Airspeed on this drone is measured by a small steel tube that faces forward on top of the nose. The tube needs a support that carries it clear of the skin.

Coordinates: x aft, y from the centreline, z up from the ground.
- Tube: 4 mm outside, 62 mm long, level, at y 0, z 317. Its open front end is at x -507.
- The nose's crown rises from z 306 at x -510 to z 332 at x -457. The tube enters it through a 6 mm hole.
- The support sits on the finished, painted skin and must keep the tube parallel to the axis.
- Air meets it at up to 28 m/s; there is no other load but handling.
- We need 120 a year.

The underside has to match a doubly curved nose, so I sinter the piece in PA12 and take its foot straight from the body's surface, with 0.1 mm for glue. No clamp or screw is needed for so small a load.

Its front face stands at x -507 and is about 17 mm high there. A tube that ended flush with it, as the brief places it, would spoil the reading: a hole in so blunt a face senses the pressure on that face, which is the full ram pressure only where the air comes to rest, so the airspeed would read low. I therefore ask the designer who places the tube to move it 12 mm forward, three diameters, with its mouth at x -519. It still reaches more than 20 mm inside the skin, and the hose behind it grows by 12 mm. Setting my face back by 12 mm instead would bring it to the edge of the 6 mm hole in the skin, and leave 2 mm of bore under the tube instead of 14. The 4.1 mm bore runs level through it and leaves nearly 6 mm of material above the tube at the front. That length of bore sets the tube's direction. Sintered holes come out tight, so a 4.1 mm drill goes through it before the tube does.

The top rises more slowly than the nose, so the hump sinks into the body toward the rear. I cut it off at x -459, where it is only about 1 mm proud. Run out further, it would end in a feather edge that breaks. The upper edges are rounded to 7 mm.

The model, in CadQuery:

```python
"""Pitot fairing."""

import math
import cadquery as cq

GLUE = 0.1  # bond line
POD = [(-622, 3, 212, 218, 215, 2, 2, 0), (-620, 8, 208, 224, 215, 2.2, 2, 0), (-613, 17, 202, 235, 216, 2.7, 2.1, 0.03), (-598, 29, 194, 250, 218, 3.6, 2.2, 0.06),
       (-560, 48, 183, 277, 223, 4.8, 2.4, 0.1), (-510, 63, 176, 306, 231, 5.4, 2.6, 0.13), (-457, 73, 172, 332, 239, 5.4, 2.7, 0.16), (-400, 80, 170, 355, 247, 5, 2.8, 0.19),
       (-360, 83, 170, 364, 252, 4.4, 2.8, 0.19), (-300, 86, 170, 367, 255, 3.7, 2.8, 0.17), (-220, 87, 170, 373, 258, 3.3, 2.8, 0.14), (-140, 87, 171, 388, 262, 3, 2.8, 0.14),
       (-50, 86, 172, 402, 268, 2.9, 2.8, 0.14), (20, 84, 173, 400, 274, 2.9, 2.8, 0.13), (110, 77, 174, 383, 284, 2.9, 2.8, 0.1), (200, 65, 175, 370, 295, 2.9, 2.7, 0.08),
       (290, 49, 178, 358, 306, 2.7, 2.5, 0.04), (335, 42, 182, 352, 311, 2.5, 2.3, 0), (357, 38, 195, 349, 313, 2.4, 2.2, 0), (368, 36, 236, 347, 313, 2.3, 2.1, 0),
       (378, 33, 266, 345, 313, 2.1, 2, 0), (390, 30, 283, 343, 313, 2, 2, 0)]
POD_DRAFT = math.tan(math.radians(1.5))  # at crown and keel
PITOT_X, PITOT_Z, PITOT_D, PITOT_LENGTH = -507, 317, 4, 62  # x of the front face; the tube's mouth is to stand 12 ahead of it
PITOT_HUMP = [(PITOT_X, 325, 17), (-446, 334, 15)]  # x, top, half width
PITOT_END_X = -459


def fair(rows, count):
    """Rows at even steps, on curves that pass through the given ones and never overshoot them."""
    steps = [math.hypot(b[0] - a[0], max(abs(v - u) for u, v in zip(a[1:4], b[1:4]))) ** 0.7 for a, b in zip(rows, rows[1:])]
    rates = [[(v - u) / h for u, v in zip(a, b)] for a, b, h in zip(rows, rows[1:], steps)]
    slopes = [rates[0], *([2 * p * q / (p + q) if p * q > 0 else 0 for p, q in zip(a, b)] for a, b in zip(rates, rates[1:])), rates[-1]]
    out = []
    for i in range(count):
        s, k = i * sum(steps) / (count - 1), 0
        while k < len(steps) - 1 and s > steps[k]:
            s, k = s - steps[k], k + 1
        t, h = s / steps[k], steps[k]
        out.append([(1 + 2 * t) * (1 - t) ** 2 * a + t * (1 - t) ** 2 * h * p + t * t * (3 - 2 * t) * b + t * t * (t - 1) * h * q for a, b, p, q in zip(rows[k], rows[k + 1], slopes[k], slopes[k + 1])])
    return out


def pod_side(x, half, low, high, mid, above, below, lean, count=8):
    """Points up the right side of one fuselage section, from keel to crown."""
    quarters = []
    for reach, power, slant in ((low - mid, below, 0), (high - mid, above, lean)):
        fine = []
        for k in range(201):
            t = k * math.pi / 400
            r = (abs(math.cos(t)) ** power + math.sin(t) ** power) ** (1 / power)
            c, s = math.cos(t) / r, math.sin(t) / r
            y = half * c * (1 - slant * s * s)
            fine.append(cq.Vector(x, y, mid + (reach - math.copysign(POD_DRAFT * y, reach)) * s))
        run = [0]
        for a, b in zip(fine, fine[1:]):
            run.append(run[-1] + (b - a).Length)
        points = [fine[0]]
        for k in range(1, count):
            s = run[-1] * k / count
            i = sum(r <= s for r in run) - 1
            points.append(fine[i] + (fine[i + 1] - fine[i]) * ((s - run[i]) / (run[i + 1] - run[i])))
        quarters.append([*points, cq.Vector(x, 0, mid + reach)])
    return quarters[0][:0:-1] + quarters[1]


def pod_net():
    """The right side of the fuselage as a net of points, each with its outward normal."""
    net = [pod_side(*row) for row in fair(POD, 49)]
    flip = lambda p: cq.Vector(p.x, -p.y, p.z)
    out = []
    for i, row in enumerate(net):
        ring = [flip(row[1]), *row, flip(row[-2])]
        out.append([(p, (ring[j + 2] - ring[j]).cross(net[min(i + 1, len(net) - 1)][j] - net[max(i - 1, 0)][j]).normalized()) for j, p in enumerate(row)])
    return out


def pod(depth, x0, x1):
    """The fuselage's body between x0 and x1 and a little beyond, depth under its skin."""
    wires, net = [], pod_net()
    places = [row[0][0].x for row in net]
    rows = net[max(sum(x <= x0 for x in places) - 2, 0):sum(x <= x1 for x in places) + 2]
    for row in rows:
        side = pod_arc(row, depth, row is rows[0] or row is rows[-1])
        wires.append(cq.Wire.assembleEdges([side, side.mirror("XZ")]))
    return cq.Solid.makeLoft(wires)


def pod_arc(row, depth, flat):
    """The right side of a section, from keel to crown; a flat one stays in its plane."""
    side = [p - (cq.Vector(0, n.y, n.z) * (1 / max(1 - n.x ** 2, 0.3)) if flat else n) * depth for p, n in row]
    side[0], side[-1] = (cq.Vector(q.x, 0, q.z) for q in (side[0], side[-1]))
    ways = [cq.Vector(0, 1, POD_DRAFT) * (side[1] - side[0]).Length, cq.Vector(0, -1, POD_DRAFT) * (side[-1] - side[-2]).Length]
    return cq.Edge.makeSpline(side, tangents=ways, parameters=list(range(len(side))), scale=False)


def hump_face(top, half):
    """A section of the hump, its upper corners rounded."""
    points = [(-half - 4, 296), (half + 4, 296), (half - 2, top), (2 - half, top), (-half - 4, 296)]
    return cq.Sketch().polygon(points).vertices(">Y").fillet(7)


(front_x, *front), (back_x, *back) = PITOT_HUMP
hump = (
    cq.Workplane("YZ", origin=(front_x, 0, 0))
    .placeSketch(hump_face(*front), hump_face(*back).moved(cq.Location(cq.Vector(0, 0, back_x - front_x))))
    .loft()
)
hump = hump.cut(cq.Workplane("XY").box(-PITOT_END_X, 100, 60, centered=False).translate((PITOT_END_X, -50, 290)))
hump = hump.cut(cq.Workplane(obj=pod(-GLUE, PITOT_X, PITOT_HUMP[1][0])))
hump = hump.cut(cq.Workplane("YZ", origin=(PITOT_X, 0, PITOT_Z)).circle((PITOT_D + GLUE) / 2).extrude(PITOT_LENGTH))

result = hump
```
